- Gives a drone motor a firm clamping seat on a thin plastic pod.
- Datum: motor axis at the underside of the pod's roof, z up.
- Roof: 3 mm of nylon, with four 6.8 mm holes on a 25 mm circle, at 45° to the arm, and a 9 mm hole in the middle.
- Motor, above the roof: M3 threads, 4 mm deep, on the same circle; its shaft end needs 9 mm of free diameter.
- Screws: M3 x 8 from below, heads 5.7 mm.
- The motor's leads rise through an opening that begins 12.75 mm from the axis, towards the body.
- Loads: 17 N upward, 0.38 N m about the axis, vibration at 40 Hz, and a warm motor.
- 160 a year.

Nylon creeps under a screw, faster when warm, and a motor clamped on it would work loose. This seat puts metal all the way from screw head to motor.

A 1.2 mm plate lies under the roof, and four 6.4 mm bosses rise through its holes. They are 3.2 mm high, so they stand 0.2 mm above the roof and the motor rests on them alone. Thrust pulls the plate up against the roof, which spreads it over the nylon.

The screws pass 4.4 mm of metal and enter the motor by 3.6 mm, short of the 4 mm available.

The plate is 25 mm square, which keeps it clear of the lead opening by 0.25 mm. A 9 mm hole frees the shaft end. The bosses leave 0.2 mm all round in the roof for glue.

All four boss tops must lie in one plane or the motor base bends, so the seat is milled from 6061-T6 bar with the tops faced together, then anodised.

The model, in CadQuery:

```python
"""Motor seat."""

import math
import cadquery as cq

ARMS = (0, 90, 180, 270)
M3_CLEAR = 3.4
PEG_EDGE = 0.2
POD_TOP = 15
POD_CEILING = 12
SHAFT_RELIEF = 9
SEAT_SIZE, SEAT_CORNER, SEAT_THICK, SEAT_BOSS_D, SEAT_PROUD = 25, 3.5, 1.2, 6.4, 0.2  # its bosses rise through the roof, so that the motor is clamped on metal
SEAT_BOSS_HEIGHT = POD_TOP - POD_CEILING + SEAT_PROUD
MOTOR_PCD = 25
MOTOR_SCREWS = [(MOTOR_PCD / 2 * math.cos(math.radians(a + 45)), MOTOR_PCD / 2 * math.sin(math.radians(a + 45))) for a in ARMS]

seat = (
    cq.Workplane("XY")
    .rect(SEAT_SIZE, SEAT_SIZE)
    .extrude(-SEAT_THICK)
    .edges("|Z")
    .fillet(SEAT_CORNER)
    .faces(">Z")
    .workplane(origin=(0, 0, 0))
    .hole(SHAFT_RELIEF)
    .pushPoints(MOTOR_SCREWS)
    .circle(SEAT_BOSS_D / 2)
    .extrude(SEAT_BOSS_HEIGHT)
    .faces(">Z")
    .edges()
    .chamfer(PEG_EDGE)
    .faces(">Z")
    .workplane(origin=(0, 0, 0))
    .pushPoints(MOTOR_SCREWS)
    .hole(M3_CLEAR)
)

result = seat
```
